- Runs on the back of the motor belt in a crane carriage's arm drive and keeps it tight.
- Belt: 5 mm HTD with steel cords, 15 wide, 1.1 thick over the land. Its back may not be bent round less than 60 diameter.
- Datum: underside of the drive plate. The belt runs from 4 to 19 below it.
- Bearings: two, 20 × 32 × 7, on a fixed stud; their outer faces lie 1.5 and 26.5 below datum. The roller turns with their outer rings.
- Speed: 3000 rpm × 24 teeth / 38.4 teeth a turn = 1875 rpm.
- Load: the belt pulls 1.39 N m / 0.019 m = 73 N at peak.
- The belt must not climb off.
- Closed tub in a clean room, 20 to 25 °C.
- One in each carriage, 24 a year.

A belt pull of 73 N asks for little strength, so the roller is turned from 6061-T6 bar. It is grooved and bored, parted off, and bored from the other end.

The running face is 60 in diameter, the least that the belt's steel cords allow on their back. A larger roller would only take room.

Its length of 25 equals the span of the two bearings, so each sits flush in an end. The seats are bored 0.012 under 32 for a light press fit. Between them an 11 long land, 1.5 smaller in radius, stops both outer rings and sets their distance.

The belt does not run in the middle of the bearings but 2.5 nearer to the plate. The track is therefore 22 wide for a belt of 15, which leaves 1 at the upper flange and 6 at the lower. The flanges stand 3 above the track, well over the 1.1 of the belt's back.

The part in build123d (millimetres):

```python
"""Idler roller."""

import math
from collections import namedtuple
from functools import cache
from build123d import *

C03 = -0.3
Belt = namedtuple("Belt", "pitch line back tooth height root groove depth tip")
HTD5 = Belt(5, 0.57, 1.14, 1.49, 2.06, 0.43, 1.6, 2.15, 0.5)
HTD8 = Belt(8, 0.69, 2.2, 2.46, 3.38, 0.76, 2.6, 3.55, 0.9)
IDLER_BEARING = (20, 32, 7)
SEAT_PRESS = 0.012
Roller = namedtuple("Roller", "d flange width track")
ROLLERS = {HTD5: Roller(60, 66, 25, 22), HTD8: Roller(76, 82, 30, 27)}
IDLER_W = 25
ROLLER_RECESS = 46


def outline(plane, corners):
    """A sketch through corners (u, v), (u, v, radius) or (u, v, chamfer)."""
    with BuildSketch(plane) as sketch:
        Polygon(*[corner[:2] for corner in corners], align=None)
        for u, v, edge in (corner for corner in corners if len(corner) == 3):
            (fillet if edge > 0 else chamfer)(min(sketch.vertices(), key=lambda p: math.hypot(p.X - u, p.Y - v)), abs(edge))
    return sketch.sketch


def turned(profile, mode=Mode.ADD):
    """A body turned about z from corners (radius, z)."""
    revolve(outline(Plane.XZ, profile), Axis.Z, mode=mode)


@cache
def make_idler_roller(belt):
    """z = 0 is the middle of the roller, 14 below the underside of the drive plate; +z points to the plate.
    A roller wider than its pair of bearings has its faces recessed down to them; this one is as wide as they are, and has flat faces."""
    (r, flange, face, track), seat, width, end = (size / 2 for size in ROLLERS[belt]), (IDLER_BEARING[1] - SEAT_PRESS) / 2, IDLER_BEARING[2], IDLER_W / 2
    recess = [(ROLLER_RECESS / 2, face), (ROLLER_RECESS / 2, end)] if face > end else []
    half = [(r, track), (r + belt.back, track), (flange, face - 1), (flange, face), *recess, (seat, end, C03), (seat, end - width), (seat - 1.5, end - width)]
    with BuildPart() as part:
        turned(half + [(r, -z, *edge) for r, z, *edge in reversed(half)])
    return part.part


result = make_idler_roller(HTD5)
```
